This drum is the fixed body of a robot joint actuator; 2,000 a year, indoors. Heights start at the output face, angles at +x.

- Customer's bracket: on z = 3, eight M3 on an 85 mm circle from 12.5°. Overlong screws must not get inside. Torque 22 N m.
- Output flange: 37 mm across, turns in the front opening.
- Ball bearing: 47 × 7 mm, from z = 4, loaded with 1,980 N radially.
- Stator seat: stands on z = 9.8, centred by the bearing's rim; clamps the bearing's outer ring through a shim. Eight M2.5 cap screws from the front on 54 mm, in line with the M3; 2.5 mm dowel at 35°.
- Winding and the seat's skirt: between radius 32 and 40, down to z = 5.6.
- Rotor: 87 mm across, z = 9 to 21.5, magnet gap 0.4 mm.
- Leads: up the wall to radius 47, 72 to 91°.
- Rear plate: 95.52 mm spigot landing on z = 22.1; sixteen M2 on 92 mm, 4° either side of each M3.
- Cable clamp: two M3 at z = 16, 208° and 222°.

The bearing seat and the rear register must run true to each other, so both are turned in one chucking from 6061-T6, and the pockets are milled afterwards.

The bearing seat has 0.025 mm of grip, because aluminium grows away from the steel ring; a rise of 45 °C uses it up, and beyond that only the stator seat's clamp holds the ring. The bearing seat is 5.8 mm deep, so the bearing stands 1.2 mm proud and can centre the stator seat.

The bore round the rotor is 87.6 mm. That leaves 0.3 mm at the side, less than the magnet gap, so the rotor cannot strike the stator as it is let in.

The floor is 1.8 mm thick, and 5.4 mm at the pads over the M3 holes. The holes are 4.8 mm deep and leave 0.6 mm closed. Between the rear screws the wall is pocketed to 1.3 mm, and one of these pockets takes the leads. At the clamp holes it stays 5.2 mm thick, and the holes, 4.6 mm deep, end 0.6 mm short of the inside. All these M3 holes must be milled flat at the bottom: a 2.5 mm drill's point is 0.75 mm long and would break through.

The model, in CadQuery:

```python
"""Housing."""

import cadquery as cq
from math import cos, hypot, radians, sin

DRUM_D = 98
BOSS_D = 47
BOSS_Z = 1
FRONT_Z = 3
SEAM_Z = 26
SEAM_GAP = 0.1  # the drum ends so far short of the rear plate's rim, so that the screws clamp on the land
EDGE, LEAD_IN, BREAK = 0.5, 0.3, 0.2  # chamfers: outer edges, mouths of fits, other edges
MOUNT_PCD, MOUNT_COUNT, MOUNT_ANGLE = 85, 8, 12.5  # front face: 8 x M3 on 85
MOUNT_TAP, MOUNT_DRILL, SKIN = 4, 4.8, 0.6  # the M3 holes are blind, so that neither a long screw nor grit reaches the rotor
MOUNT_STEP = 360 / MOUNT_COUNT
RIM_PCD, RIM_SPREAD = 92, 4  # tapped M2 for the rear plate, so many degrees to either side of each M3
RING_PCD = 54  # 8 x M2.5 from the front, which hold the stator seat
SIDE_ANGLE, SIDE_SPREAD, SIDE_Z = 215, 7, 16  # 2 x M3 in the drum's wall for a cable clamp, shut by flush set screws
SIDE_TAP, SIDE_DRILL = 3.8, 4.6  # depths
TAP_DRILL = {2: 1.6, 2.5: 2.05, 3: 2.5, 4: 3.3}
CLEARANCE = {2: 2.2, 2.5: 2.7}
CBORE_D = 5  # for the heads of M2.5 cap screws
REAM_STOCK, REAM_RUN = 0.2, 0.6  # a reamed hole is drilled so much smaller and deeper
TIGHT, WARM_GRIP = 0.01, 0.025  # half the grip on the dowel; an N7 seat for the bearing's outer ring, from which warm aluminium grows away
MAIN_BEARING = (35, 47, 7)  # 6807, 4.0 kN static; clamped on both rings
MAIN_Z = 4
FLOOR_Z, WEB_Z, UNDERCUT_Z, LAND_Z = 9.8, 4.8, 13.6, 22.1  # top of the hub, bottom of the pockets, top of the wall's groove, seat of the rear plate
PAD_Z = FRONT_Z + MOUNT_DRILL + SKIN  # top of the pads over the front mounting holes
CHAMBER_D, REGISTER_D = 87.6, 95.6  # the chamber leaves the rotor less room than the air gap, and so guides it past the stator
LIP_D, LIP_RELIEF_D = 37.6, 44  # the lip bears on the main bearing's outer ring only
HUB_D, PAD_D, UNDERCUT_D = 60.6, 80.4, 95  # the floor is pocketed between the first two
SCALLOP_D, SCALLOP_W, SCALLOP_ARC = 95.4, 8.4, 22  # pockets in the wall between the screws
HUB_SCALLOP_D, HUB_SCALLOP_ARC = 67.6, 16  # and in the hub
SCALLOP_ANGLES = [MOUNT_ANGLE + MOUNT_STEP * (k + 0.5) for k in range(MOUNT_COUNT)]
WALL_ANGLES = [a for a in SCALLOP_ANGLES if a != SIDE_ANGLE]  # the wall stays whole at the two side holes
PEG_D = 2.5
PEG_Z = 6.8
PEG_ANGLE = 35
HUB_ANGLES = [a for a in SCALLOP_ANGLES if a != PEG_ANGLE]
RING_HEAD_Z = 5.6  # under the heads of the front screws
RIM_TAP, RIM_DRILL = 5.4, 6.1  # depths


def polar(r, angle):
    return r * cos(radians(angle)), r * sin(radians(angle))


def on_circle(d, angles):
    return [polar(d / 2, a) for a in angles]


def around(count, first=0):
    return [first + k * 360 / count for k in range(count)]


MOUNT_SPOTS = on_circle(MOUNT_PCD, around(MOUNT_COUNT, MOUNT_ANGLE))
RING_SPOTS = on_circle(RING_PCD, around(MOUNT_COUNT, MOUNT_ANGLE))
RIM_SPOTS = on_circle(RIM_PCD, [a + side * RIM_SPREAD for a in around(MOUNT_COUNT, MOUNT_ANGLE) for side in (-1, 1)])
PEG_SPOT = polar(RING_PCD / 2, PEG_ANGLE)
SIDE_ANGLES = (SIDE_ANGLE - SIDE_SPREAD, SIDE_ANGLE + SIDE_SPREAD)
MAIN_SEAT_D = MAIN_BEARING[1] - WARM_GRIP
HOUSING = [(LIP_D, BOSS_Z, BREAK), (BOSS_D, BOSS_Z, EDGE), (BOSS_D, FRONT_Z), (DRUM_D, FRONT_Z, EDGE), (DRUM_D, SEAM_Z - SEAM_GAP),
           (REGISTER_D, SEAM_Z - SEAM_GAP, LEAD_IN), (REGISTER_D, LAND_Z), (CHAMBER_D, LAND_Z, LEAD_IN), (CHAMBER_D, UNDERCUT_Z),
           (UNDERCUT_D, UNDERCUT_Z), (UNDERCUT_D, FLOOR_Z), (MAIN_SEAT_D, FLOOR_Z, LEAD_IN), (MAIN_SEAT_D, MAIN_Z), (LIP_RELIEF_D, MAIN_Z),
           (LIP_RELIEF_D - 2 * BREAK, MAIN_Z - BREAK), (LIP_D, MAIN_Z - BREAK)]


def chamfered(corners):
    """The (radius, z) points of a half section, with its chamfers cut."""
    points = []
    for k, (d, z, *cut) in enumerate(corners):
        for other in (corners[k - 1], corners[(k + 1) % len(corners)]) if cut else ():
            share = cut[0] / hypot((other[0] - d) / 2, other[1] - z)
            points.append((d / 2 + share * (other[0] - d) / 2, z + share * (other[1] - z)))
        if not cut:
            points.append((d / 2, z))
    return points


def level(z):
    return cq.Workplane("XY", origin=(0, 0, z))


def scallops(outer_d, arc, angles):
    """Curved pockets between the screws."""
    outer, inner = outer_d / 2, outer_d / 2 - SCALLOP_W
    slots = level(WEB_Z)
    for a in angles:
        first, last = a - arc / 2, a + arc / 2
        slots = (
            slots.moveTo(*polar(outer, first))
            .threePointArc(polar(outer, a), polar(outer, last))
            .tangentArcPoint(polar(inner, last), relative=False)
            .threePointArc(polar(inner, a), polar(inner, first))
            .tangentArcPoint(polar(outer, first), relative=False)
            .close()
        )
    return slots.extrude(LAND_Z - WEB_Z)


def floor_pocket():
    """A ring-shaped pocket that reaches out into the wall and in into the hub."""
    return (
        level(WEB_Z).circle(PAD_D / 2).circle(HUB_D / 2).extrude(LAND_Z - WEB_Z)
        .union(scallops(SCALLOP_D, SCALLOP_ARC, WALL_ANGLES))
        .union(scallops(HUB_SCALLOP_D, HUB_SCALLOP_ARC, HUB_ANGLES))
    )


def side_plane(angle):
    return cq.Plane(origin=(*polar(DRUM_D / 2, angle), SIDE_Z), xDir=(0, 0, 1), normal=(*polar(1, angle), 0))


housing = (
    cq.Workplane("XZ")
    .polyline(chamfered(HOUSING))
    .close()
    .revolve(360, (0, 0, 0), (0, 1, 0))
    .cut(floor_pocket())
    .cut(level(PAD_Z).circle(CHAMBER_D / 2).circle(HUB_SCALLOP_D / 2).extrude(FLOOR_Z - PAD_Z))
)

front = cq.Workplane(cq.Plane(origin=(0, 0, FRONT_Z), xDir=(1, 0, 0), normal=(0, 0, -1)))
mount_points = [(x, -y) for x, y in MOUNT_SPOTS]
ring_points = [(x, -y) for x, y in RING_SPOTS]
housing = (
    housing.copyWorkplane(front)
    .pushPoints(mount_points)
    .cskHole(3, 3 + 2 * BREAK, 90, MOUNT_TAP)
    .pushPoints(mount_points)
    .hole(TAP_DRILL[3], MOUNT_DRILL)
    .pushPoints(ring_points)
    .cskHole(CBORE_D, CBORE_D + 2 * BREAK, 118, RING_HEAD_Z - FRONT_Z)
    .pushPoints(ring_points)
    .hole(CLEARANCE[2.5], FLOOR_Z - FRONT_Z)
)

housing = (
    housing.copyWorkplane(level(LAND_Z))
    .pushPoints(RIM_SPOTS)
    .cboreHole(TAP_DRILL[2], 2, RIM_TAP, RIM_DRILL)
)

housing = (
    housing.copyWorkplane(level(FLOOR_Z))
    .pushPoints([PEG_SPOT])
    .hole(PEG_D - 2 * TIGHT, FLOOR_Z - PEG_Z)
    .pushPoints([PEG_SPOT])
    .hole(PEG_D - REAM_STOCK, FLOOR_Z - PEG_Z + REAM_RUN)
)

for angle in SIDE_ANGLES:
    housing = (
        housing.copyWorkplane(cq.Workplane(side_plane(angle)))
        .pushPoints([(0, 0)])
        .cskHole(3, 3 + 2 * BREAK, 90, SIDE_TAP)
        .pushPoints([(0, 0)])
        .hole(TAP_DRILL[3], SIDE_DRILL)
    )

result = housing
```
